A dust bin's lid turns on two pivots, 3 mm in diameter, that are dropped from above into open slots 3.2 mm wide in the bin's ABS top; this cap shuts one slot for good. Round each slot the top has a recess for the cap, 1.2 mm deep, 9.1 mm across the pivot's axis and open at both ends along it. The pivot's axis is 2.8 mm below the bin's top face, above which nothing may stand, and the lid's notch leaves 6.6 mm along the axis and at least 12 mm across it. A 15 N push on the open lid's far edge levers each pivot upward with about 67 N. Plan for 200,000 a year.

Only a small bridge is needed, but it must never come loose. It is moulded in ABS, the same as the bin, so that it can be welded ultrasonically on both sides of the slot.

The cap is 9 mm long across the slot, which leaves (9 − 3.2) / 2 = 2.9 mm of land for each weld. It is 6 mm wide, 0.3 mm clear of the lid on either side. At 1.2 mm thick and flush with the bin's top, it leaves 0.1 mm above the pivot, so the lid turns freely.

As a beam over 3.2 mm, its section of 6 × 1.2² / 6 = 1.44 mm³ sees 67 × 3.2 / 8 / 1.44 = 19 MPa if the welds hold its ends rigid, and 37 MPa if they do not. The second figure is close to what ABS bears, so weld quality needs a pull test. The rectangle with 0.5 mm corners fits either way round.

With a flat cap on its flat seat, nothing would gather the ultrasonic energy and the welds would be weak and uneven. So its underside has a pointed ridge along the middle of each land, parallel to the pivot, 0.6 mm wide and 0.4 mm high, which melts into the weld. Each ridge stops 0.5 mm short of the cap's sides, to keep its melt out of the gap beside the lid. The cap must be pressed down until it is flush. A ridge's section of 0.6 × 0.4 / 2 = 0.12 mm² is enough to cover the land 0.12 / 2.9 = 0.04 mm deep, and any melt squeezed out at the slot's edge is still over 0.7 mm from the pivot. The melt must spread to the slot's edge, for the sums above count on a span of 3.2 mm: welds that held only along the ridges would be 3.2 + 2.9 = 6.1 mm apart, and if they let the ends turn, the cap would see 67 × 6.1 / 4 / 1.44 = 71 MPa, more than ABS bears. So the pull test must be made on caps with these ridges. The cap can still be turned end for end, but its ridges must lie downward.

CAD program (OpenSCAD, mm):

```openscad
// Hinge cap. It bridges a pivot of the lid, and is welded in on both sides of it.
// x runs along the pivot; z = 0 is the cap's underside without its ridges, 1.2 mm below the bin's top face.

$fn = 96;
eps = 0.01;

CAP_L = 6;
CAP_W = 9;
CAP_T = 1.2;
SLOT_W = 3.2;  // the pivot's slot in the bin's top
// the energy directors of the weld
RIDGE_L = 5;
RIDGE_W = 0.6;
RIDGE_H = 0.4;

module centred(length, width, r) {
    offset(r = r)
        square([length - 2 * r, width - 2 * r], center = true);
}

module ridge() {
    rotate([90, 0, 90])
        linear_extrude(height = RIDGE_L, center = true)
            polygon([
                [0, -RIDGE_H],
                [RIDGE_W / 2, 0],
                [RIDGE_W / 2, eps],
                [-RIDGE_W / 2, eps],
                [-RIDGE_W / 2, 0]
            ]);
}

union() {
    linear_extrude(height = CAP_T)
        centred(CAP_L, CAP_W, r = 0.5);

    // A ridge along the middle of each land; the weld melts it away
    middle = (CAP_W + SLOT_W) / 4;
    for (y = [middle, -middle])
        translate([0, y, 0])
            ridge();
}
```
